Between a robot's tool flange and its gripper sits a camera unit. Its structural core must carry the gripper and let wires through. Heights count from the tool flange's face; the camera lies toward 0°.

- Tool flange: ISO 9409-1-50-4-M6 (four M6 and a 6 mm pin on a 50 mm circle, 31.5 mm centring bore). Wires arrive through its centre.
- Front flange: seats at 41, 80 mm outside, 66 mm spigot 4 mm long, six M3 on a 73 mm circle, 3 mm dowel.
- Camera plate: underside at 12, 80.3 mm bore, four M3 on an 87.5 mm circle.
- Wires leave sideways at 0°, height 29, through 16 mm.
- Tool socket: M8 panel thread at 262°, height 23.
- A wire support with a 6 mm M3 stud stands inside, 24 mm off centre.
- 5 kg gripper load; 37 N m bending at most.
- 200 a year.

Everything structural is round and on one axis, so I turn a cup from 6061-T6 and mill the holes afterwards. The two flanges then stay concentric through the cup's own spigot and bore.

The cup is 80 mm outside and 66 mm inside. Load does not set that 7 mm wall: 37 N m gives only 1.4 MPa in the plain wall (37,000 N mm / 27,000 mm³). The M3 threads in its rim do, with 2 mm of metal on either side.

The floor is 7 mm thick. The four M6 heads sit on it inside the cup, reached from the front before the front flange goes on. The 6 mm stud of the wire support ends 1 mm short of the tool flange, so it cannot jack the joint apart.

A 95 mm collar, 6 mm thick, carries the camera plate. A 16 mm hole in the floor and another in the side pass the wires, and a milled flat gives the tool socket a square seat.

The model, in build123d:

```python
"""Head body."""

import math
from build123d import *

LEAD_IN = 0.5
HUB_PLAY = 0.04
DOWEL_PLAY = 0.03
CLEARANCE = {2: 2.4, 3: 3.4, 4: 4.5, 5: 5.5, 6: 6.6, 8: 9}
COVER_TAP = 8
ANCHOR_SHORT = 24
ISO_CIRCLE = 50
ISO_SCREW = 6
ISO_PIN = 6
ISO_BORE = 31.5
ISO_ANGLES = (45, 135, 225, 315)
ISO_PIN_ANGLE = 90
HEAD_SPIGOT = 3
HEAD_PLATE_Z = 12
CUP_D, CUP_BORE, CUP_H, CUP_FLOOR, CUP_FLANGE, CUP_FLANGE_T = 80, 66, 41, 7, 95, 6  # the wire support's stud ends inside the floor
CUP_CIRCLE, CUP_ANGLES, CUP_WINDOW, CUP_WINDOW_Z = 73, (30, 90, 150, 210, 270, 330), 16, 29
END_DOWEL = 3
END_DOWEL_DEPTH = 7
END_DOWEL_ANGLE = 180
HEAD_ANCHOR_ANGLE = 180
HEAD_PLATE_CIRCLE = 87.5
TOOL_SOCKET_ANGLE, TOOL_SOCKET_Z, TOOL_SOCKET_D, TOOL_SOCKET_THREAD = 262, 23, 11, 8
CENTRE = [(0, 0)]


def polar(radius, angle):
    return radius * math.cos(math.radians(angle)), radius * math.sin(math.radians(angle))


def circle_of(diameter, angles):
    return [polar(diameter / 2, angle) for angle in angles]


def radial(radius, angle, z):
    """The plane that touches a cylinder about z; its normal points outward."""
    return Plane((*polar(radius, angle), z), x_dir=(0, 0, 1), z_dir=(*polar(1, angle), 0))


def level(z):
    return Plane.XY.offset(z)


def holes(plane, points, diameter, depth):
    """Drills the piece in hand from the plane, against its normal; a negative depth drills along it."""
    with Locations(plane.offset(-depth / 2)), Locations(*points):
        Cylinder(diameter / 2, abs(depth), rotation=(0, 0, 17), mode=Mode.SUBTRACT)


def corners(profile):
    """Radius and z of a turned outline that is given as (diameter, z) or (diameter, z, chamfer)."""
    points, out = [Vector(p[0] / 2, p[1]) for p in profile], []
    for k, p in enumerate(points):
        near = (points[k - 1], points[(k + 1) % len(points)])
        out += [p + (q - p).normalized() * profile[k][2] for q in near] if len(profile[k]) > 2 else [p]
    return [(p.X, p.Y) for p in out]


def section(profile):
    with BuildSketch(Plane.XZ, mode=Mode.PRIVATE) as half:
        Polygon(*corners(profile), align=None)
    return half.sketch


def head_body_profile():
    spigot, flange = ISO_BORE - HUB_PLAY, HEAD_PLATE_Z - CUP_FLANGE_T
    return [(CUP_BORE, CUP_H, LEAD_IN), (CUP_D, CUP_H, LEAD_IN), (CUP_D, HEAD_PLATE_Z), (CUP_FLANGE, HEAD_PLATE_Z, LEAD_IN), (CUP_FLANGE, flange, LEAD_IN), (CUP_D, flange),
            (CUP_D, 0, LEAD_IN), (spigot, 0), (spigot, -HEAD_SPIGOT, LEAD_IN), (CUP_WINDOW, -HEAD_SPIGOT, LEAD_IN), (CUP_WINDOW, CUP_FLOOR, LEAD_IN), (CUP_BORE, CUP_FLOOR)]


END_DOWEL_AT = polar(CUP_CIRCLE / 2, END_DOWEL_ANGLE)
TOOL_SOCKET_FACE = radial(CUP_D / 2 - 1, TOOL_SOCKET_ANGLE, TOOL_SOCKET_Z)

with BuildPart() as body:
    revolve(section(head_body_profile()), Axis.Z)
    floor = level(CUP_FLOOR)
    holes(floor, circle_of(ISO_CIRCLE, ISO_ANGLES), CLEARANCE[ISO_SCREW], CUP_FLOOR)
    holes(floor, [polar(ISO_CIRCLE / 2, ISO_PIN_ANGLE)], ISO_PIN + DOWEL_PLAY, CUP_FLOOR)
    holes(floor, [polar(ANCHOR_SHORT, HEAD_ANCHOR_ANGLE)], 3, CUP_FLOOR)
    holes(level(CUP_H), [END_DOWEL_AT], END_DOWEL, END_DOWEL_DEPTH + 1)
    holes(level(CUP_H), circle_of(CUP_CIRCLE, CUP_ANGLES), 3, COVER_TAP)
    holes(level(HEAD_PLATE_Z), circle_of(HEAD_PLATE_CIRCLE, ISO_ANGLES), 3, CUP_FLANGE_T)
    holes(radial(CUP_D / 2, 0, CUP_WINDOW_Z), CENTRE, CUP_WINDOW, 10)
    holes(TOOL_SOCKET_FACE, CENTRE, TOOL_SOCKET_D + 1, -2)
    holes(TOOL_SOCKET_FACE, CENTRE, TOOL_SOCKET_THREAD, 8)

result = body.part
```
